Two identical posts tie the side plates of a clockwork toy together at the tail. The upper one also anchors the mainspring. Levels are in mm from the body's middle plane, positive to the left.

- The plates are 0.5 thick with inner faces at -7.0 and +7.0. Each has a 1.7 hole for the post.
- The spring strip is 0.3 thick and 6 wide, lies from -0.2 to +5.8, and ends in a loop that can be formed to suit the post.
- The strip must not creep to the right of -0.5, where gears run.
- With 0.34 N m on the winding, the strip pulls sideways with 31 N.
- The joint is permanent and closed on a hand press.
- Dry indoor use, ends exposed to fingers. 60,000 a year.

The post is a spacer, a rivet and a spring anchor in one, so I head it from 304 stainless wire. Heading forms the collar and both spigots without cutting, but it hardens 304: squeezing 2.4 mm wire down to a 1.6 mm spigot takes 56% off its section. The posts must therefore be annealed after heading, or the spigots may crack when they are riveted.

The stem is 2.4 mm thick and 14 mm long between its shoulders, which set the plates apart. The 31 N pull acts at +2.8, so bending is 31 × 9.8 × 4.2/14 = 91 N mm, or 67 MPa in the stem.

A 1.6 mm spigot at each end passes through the plate and is riveted to a low domed head, 2.9 mm across and 0.6 mm high, with no sharp rim for fingers.

The collar runs from -0.4 to -1.2 and is 3.8 mm across. The loop's outside is 3.0 mm across, so the collar backs the strip's full thickness and stops it 0.2 mm from its place. The lower post doesn't need the collar, but one part serves both places.

CAD program (FreeCAD, mm):

```python
"""Tail post. Spaces the plates, and its stem carries the mainspring's loop, which the collar stops sideways; both spigots are riveted after fitting."""

import math

import FreeCAD as App
import Part
from FreeCAD import Vector

SHEET = 0.5
HALF_WIDTH = 7.5
INSIDE = HALF_WIDTH - SHEET
SPRING_AT = -0.2
SPRING_SEAT = SPRING_AT - 0.2  # the collar's left face, which keeps the strip off the gears
POST_D, SPIGOT_D, POST_HEAD_D, POST_HEAD = 2.4, 1.6, 2.9, 0.6
POST_COLLAR_D, POST_COLLAR = 3.8, 0.8


def head_arc(side):
    """Quarter ellipse from the head's rim to its crown; side is 1 for the top, -1 for the bottom."""
    ellipse = Part.Ellipse(
        Vector(POST_HEAD_D / 2, 0, side * HALF_WIDTH),
        Vector(0, 0, side * (HALF_WIDTH + POST_HEAD)),
        Vector(0, 0, side * HALF_WIDTH),
    )
    return Part.ArcOfEllipse(ellipse, 0, math.pi / 2).toShape()


stem = Part.makePolygon([
    Vector(POST_HEAD_D / 2, 0, HALF_WIDTH),
    Vector(SPIGOT_D / 2, 0, HALF_WIDTH),
    Vector(SPIGOT_D / 2, 0, INSIDE),
    Vector(POST_D / 2, 0, INSIDE),
    Vector(POST_D / 2, 0, -INSIDE),
    Vector(SPIGOT_D / 2, 0, -INSIDE),
    Vector(SPIGOT_D / 2, 0, -HALF_WIDTH),
    Vector(POST_HEAD_D / 2, 0, -HALF_WIDTH),
])
axis = Part.makeLine(Vector(0, 0, -HALF_WIDTH - POST_HEAD), Vector(0, 0, HALF_WIDTH + POST_HEAD))
profile = Part.Face(Part.Wire(stem.Edges + [head_arc(-1), axis, head_arc(1)]))
post = profile.revolve(Vector(0, 0, 0), Vector(0, 0, 1), 360)

collar = Part.makeCylinder(POST_COLLAR_D / 2, POST_COLLAR, Vector(0, 0, SPRING_SEAT - POST_COLLAR))
post = post.fuse(collar).removeSplitter()

result = post
Part.show(result)
```
